In a tracked robot, a worm gearbox with a hollow output drives a track through a floating coupling disc. This part takes the torque from gearbox to disc, out through a water seal.

Distances run outward along the axis from the outer end of the hollow output.

- Hollow output: bore 14 mm, from −63 to 0, with a keyway for a 5 × 5 × 45 mm key. An M5 screw with a 20 mm washer clamps from the far end.
- Lip seal for a 17 mm shaft: +1 to +8.
- Seal housing: bore 20 mm from +8 to +9.5, then 41 mm to +19.5.
- Coupling disc: 38 mm across. Its body starts at +20, and a tenon 9.9 mm wide reaches back to +14 across the whole diameter. The disc must be free to slide along the tenon.
- Torque 10 N m, peak 20, either way; 50 rpm.
- Dirty water outside the seal.
- 600 a year.

Three diameters in a row, a key and a cross slot: that is a turned shaft with two milled cuts. Free-machining 303 stainless gives the seal a running face that doesn't rust.

The shank is 13.98 mm across and 62.5 mm long, half a millimetre short of the hollow output. The washer therefore clamps the output against the shaft's shoulder and not against the shaft's end. The 17 mm land runs from there to +10.5, past the whole seal.

Housing and seal go on before the shaft enters the gearbox, over a sleeve on the shank that widens gently from 15 mm, laps over the land's chamfer onto the land with a thin rim, and is then drawn off. Without the sleeve the lip can be cut: it wants a slope of 15 to 30° from about 15 mm, and the land's 0.5 mm chamfer at 45° starts at 16 mm. The full slope on the land itself would leave (15 − 13.98) / 2 = 0.5 mm of shoulder instead of 1 mm, and a chamfer in the mouth of the hollow output could take up the rest.

The head is 38 mm across and 9 mm thick, and turns in the 41 mm bore with 1.5 mm all round. Its slot is 10 mm wide and 6 mm deep, which leaves the tenon 0.1 mm of side play and 0.5 mm at the bottom.

At 20 N m the plain shank sees 16 × 20,000 / (π × 13.98³) = 37 MPa in shear. At the keyway's closed end, where the whole torque passes, the cut leaves 1 − 0.2 × 5/13.98 − 1.1 × 3/13.98 = 0.69 of the strength. That makes 54 MPa, and annealed 303 yields in shear at about 120. The keyway runs out at the end, so the key slides in. Beside the M5 thread 1.5 mm of metal is left under it, where the key has passed on little torque yet.

The part in CadQuery (millimetres):

```python
"""Motor shaft. It is keyed in the worm box's hollow output; its head is the inner jaw of the coupling.

z points outward from the shank's free end, which lies at -62.5 in the brief's distances."""

from math import radians, tan
import cadquery as cq

EDGE = 0.5  # lead-in chamfer
PITCH = {3: 0.5, 4: 0.7, 5: 0.8, 6: 1, 8: 1.25, 12: 1.75}
KEY = 5
KEY_DEPTH = 3
HULL_T = 2.5
HULL_HALF = 128
HULL_IN = HULL_HALF - HULL_T
WORM_W = 56
WORM_BORE = 14
SLEEVE_L = 63
CARRIER_T = 14
SEAL = (17, 28, 7)
WORM_X = HULL_IN - CARRIER_T - WORM_W / 2
SLEEVE_END, SHAFT_SHORT = WORM_X - SLEEVE_L / 2, 0.5  # a shaft ends so far short of what its washer clamps
JAW_D = 38
JAW_L = 9
JAW_SLOT = 10
JAW_DEPTH = 6
MOTOR_SHAFT_X = SLEEVE_END + SHAFT_SHORT
MOTOR_SHAFT_L = HULL_IN + JAW_L - MOTOR_SHAFT_X
WORM_KEY_L = 45


def revolved(*points):
    """A round piece about z, from the corners (radius, z) of its half section."""
    return cq.Workplane("XZ").polyline(points).close().revolve(360, (0, 0), (0, 1))


def tapped_hole(d, depth):
    """A tapped hole up from z = 0, with the drill's point."""
    drill = round(d - PITCH[d] + 0.01, 1)
    drill_depth = depth + 3 * PITCH[d]
    return revolved(
        (0, 0),
        (d / 2, 0),
        (d / 2, depth),
        (drill / 2, depth),
        (drill / 2, drill_depth),
        (0, drill_depth + drill / 2 / tan(radians(59))),
    )


d, shoulder = WORM_BORE - 0.02, SLEEVE_L - SHAFT_SHORT
shaft = revolved(
    (0, 0),
    (d / 2 - EDGE, 0),
    (d / 2, EDGE),
    (d / 2, shoulder),
    (SEAL[0] / 2 - EDGE, shoulder),
    (SEAL[0] / 2, shoulder + EDGE),  # too steep for the seal's lip, which goes on over a sleeve
    (SEAL[0] / 2, MOTOR_SHAFT_L - JAW_L),
    (JAW_D / 2, MOTOR_SHAFT_L - JAW_L),
    (JAW_D / 2, MOTOR_SHAFT_L - EDGE),
    (JAW_D / 2 - EDGE, MOTOR_SHAFT_L),
    (0, MOTOR_SHAFT_L),
)
jaw_slot = (
    cq.Workplane("XY", origin=(0, 0, MOTOR_SHAFT_L - JAW_DEPTH))
    .box(2 * JAW_D, JAW_SLOT, JAW_DEPTH, centered=(True, True, False))
)
keyway = (
    cq.Workplane("YZ", origin=(WORM_BORE / 2 - KEY_DEPTH, 0, 0))
    .slot2D(2 * WORM_KEY_L, KEY, 90)
    .extrude(KEY)
)

result = shaft.cut(jaw_slot).cut(keyway).cut(tapped_hole(5, 15))
```
